Job: join a bought caster to the corner of a welded tube frame under a 200 kg cart.

Datum is the frame's outer corner, x along the cart and y across it.
- Above: two steel tubes, each 50 mm wide, run along both outer edges and meet at the corner. Their undersides are flush. The pad must not stand out past them.
- Below: the caster's plate is 105 x 84 mm and 4 mm thick, with 9 mm holes for M8 screws at x = 15.5 and 99.5, y = 13 and 77.
- A caster can carry up to 2,000 N.
- Casters must be replaceable from below, on a finished and coated frame.

800 a year are needed.

Three of the four screw positions lie under the tubes, where no nut can be reached. The pad is therefore tapped M8 at all four, and the caster comes off from below.

Thickness follows from the thread. In 10 mm of S235, an M8 x 12 screw through the 4 mm caster plate engages 8 mm, one full diameter, and its tip stays inside the pad.

At 115 x 90 mm the pad leaves 5 and 3 mm round the caster's plate. Its outer edges end flush with the tubes, and it is welded to both. The holes lie 84 x 64 mm apart, centred in the pad, so one part fits all four corners.

It is laser cut, drilled, tapped and tumbled, which takes the sharp edges off before coating.

CAD program (build123d, mm):

```python
"""Caster pad. The origin is the middle of its underside, z up to the tubes; the frame's outer corner lies at x = -57.5, y = -45."""

from build123d import *

POINT = 0.3  # height of a 118 degree drill point, in diameters
PAD_L, PAD_W, PAD_T = 115, 90, 10
CASTER_HOLES = (84, 64)
PANEL_R = 4
CUT = Mode.SUBTRACT


def outline(points, plane=Plane.XZ, radius=0):
    with BuildSketch(plane) as sketch:
        with BuildLine():
            Polyline(*points, close=True)
        make_face()
        if radius:
            fillet(sketch.vertices(), radius)
    return sketch.sketch


def rounded(length, width, radius, plane=Plane.XY):
    with BuildSketch(plane) as sketch:
        if 2 * radius < width:
            RectangleRounded(length, width, radius)
        else:
            SlotOverall(length, width)
    return sketch.sketch


def corners(length, width, z=0):
    return [Pos(sx * length / 2, sy * width / 2, z) for sx, sy in ((-1, -1), (1, -1), (1, 1), (-1, 1))]


def sink(seats, profile):
    """Cuts a round hole of that (radius, z) profile at each seat."""
    tool = Solid.revolve(outline(profile).face(), 360, Axis.Z)
    with Locations(*seats):
        add(tool, mode=CUT)


def drilled(seats, d, depth, point=False):
    sink(seats, [(0, 0), (d / 2, 0), (d / 2, -depth), (0, -depth - POINT * d * point)])


with BuildPart() as pad:
    extrude(rounded(PAD_L, PAD_W, PANEL_R), PAD_T)
    drilled(corners(*CASTER_HOLES, PAD_T), 8, PAD_T)

result = pad.part
```
